When power fails, a sprung pin must catch the motor shaft of a robot joint. Design the wheel that it catches.

The wheel sits on a corrugated friction band round a 23 mm shaft. The band slips at 0.7 Nm if the bore round it measures 23.8 mm; this protects the gear, so the bore must be true. Along the shaft there is 1.6 mm between a shoulder and the next hub.

The pin is 3 mm thick and moves radially. Its tip stands 20.8 mm from the axis when held back, 17.3 mm when released. It may drop at any angle, in either direction of turning, and must not be pushed out again by the load.

The shaft turns at up to 4,000 rpm and drives the joint through 160:1. The joint may sag 0.5° at most. Dry space behind the motor. 80 a year.

A sag of 0.5° allows 80° at the shaft. Six notches, 60° apart, keep it to 60/160 = 0.38°.

The wheel is cut by laser from hard spring-steel strip, 1.5 mm thick, so it floats 0.1 mm in its gap. Strip that is already hard needs no heat treatment that could warp it. Only the bore is ground, because its size sets the slip torque.

The outside is 40 mm, 0.8 mm clear of the held pin. The released pin reaches 2.7 mm into a notch. The notches are 44° wide, so most of each turn is open for the pin to drop in. Their flanks are radial, so they lean 5° to the sides of the 3 mm pin: the load pushes it sideways, and with only 9% of its force outward. Friction between dry steel, 15% of the load or more, keeps the pin in, whichever way the joint turns.

At 0.7 Nm a tooth bears about 38 N. Its root is 4.5 mm wide and sees some 20 MPa, so the teeth could be this narrow.

CAD program (CadQuery, mm):

```python
"""Large star wheel."""

import math
import cadquery as cq

STAR_D = 40
STAR_T = 1.5
STAR_TEETH = 6
STAR_ROOT = 32
STAR_NOTCH = 44
FRICTION_BAND = 0.4
ball = (25, 37, 7)  # rotor bearing: bore, outside, width


def polar(radius, angle):
    return (radius * math.cos(math.radians(angle)), radius * math.sin(math.radians(angle)))


star_bore = ball[0] - 2 + 2 * FRICTION_BAND

star = cq.Workplane("XY").circle(STAR_D / 2).circle(star_bore / 2).extrude(STAR_T)

# radial flanks: the load can't cam the pin out
notch = (
    cq.Workplane("XY")
    .polyline([polar(d / 2, side * STAR_NOTCH / 2) for d, side in ((STAR_ROOT, -1), (2 * STAR_D, -1), (2 * STAR_D, 1), (STAR_ROOT, 1))])
    .close()
    .extrude(STAR_T)
)
for i in range(STAR_TEETH):
    star = star.cut(notch.rotate((0, 0, 0), (0, 0, 1), i * 360 / STAR_TEETH))

result = star
```
